Carries a safety laser scanner so that its beam can be set parallel to the floor once the chassis is welded. One per carrier, 300 a year.

- Datum: the scanner's vertical axis at the level of its foot; y rearward, z up, mm.
- Scanner: 0.5 kg, foot 80 × 80, four M4 threads 8 deep on a 60 square, open from below. Two round sockets leave its rear at x ±16, z 16, radius 6.
- Support: a steel bridge with its top at z -17.2, from y -18 to 62. Three M5 studs rise from it at (50, -8), (-50, -8) and (0, 52).
- The front cover's inside lies at y -56.
- The beam watches the floor up to 4.2 m ahead, so the setting must be fine and must hold under vibration.
- Dry indoor air.

Three studs always define a plane, so the scanner can be levelled without rocking. The plate joins them to its four screws. Each stud gets a nut under and a nut over the plate, which sets the height and locks it.

All three studs lie outside the 80 mm foot, so a spanner reaches the upper nuts with the scanner in place. The rear nut stands between the two sockets. One turn of a side nut, 0.8 mm, tilts the beam by about 0.6°, since the plate turns about the line through the other two studs, 77 mm away. One turn of the rear nut, 60 mm behind the side studs, tilts it by about 0.8°, which is 56 mm at 4.2 m ahead. A sixth of that turn shifts it by 9 mm there, so a fraction of a turn is a usable step.

The plate is laser cut from 4.76 mm aluminium 5052. It needs no paint in dry air, so nothing soft lies under the nuts to creep and lose the setting. The outline follows the holes with rounded corners and stops at y -40, behind the front cover. The M4 holes are 4.5 mm and the stud holes 5.5 mm, which lets the plate tilt on its studs.

The model, in FreeCAD:

```python
"""Scanner plate. Its underside lies on z = 0, so the scanner's foot, the brief's datum, is at z = 4.76."""

import FreeCAD as App
import Part
from FreeCAD import Vector

CLEVIS = 4.76
CLEAR = {3: 3.4, 4: 4.5, 5: 5.5, 6: 6.6, 8: 9}  # clearance holes by thread
SCANNER_HOLES = 60
LEVELLERS = ((50, -8), (-50, -8), (0, 52))  # three studs, each with a nut under and over the plate; from the scanner's axis


half = [(42, -40), (60, -18), (60, 2), (40, 40), (12, 62)]
points = [Vector(x, y, 0) for x, y in half + [(-x, y) for x, y in half[::-1]]]
plate = Part.Face(Part.makePolygon(points + points[:1])).extrude(Vector(0, 0, CLEVIS))
corners = [e for e in plate.Edges if e.BoundBox.ZLength > CLEVIS / 2]
plate = plate.makeFillet(6, corners)

holes = [Part.makeCylinder(CLEAR[5] / 2, CLEVIS, Vector(x, y, 0)) for x, y in LEVELLERS]
for x in (-SCANNER_HOLES / 2, SCANNER_HOLES / 2):
    for y in (-SCANNER_HOLES / 2, SCANNER_HOLES / 2):
        holes.append(Part.makeCylinder(CLEAR[4] / 2, CLEVIS, Vector(x, y, 0)))

result = plate.cut(holes)
Part.show(result)
```
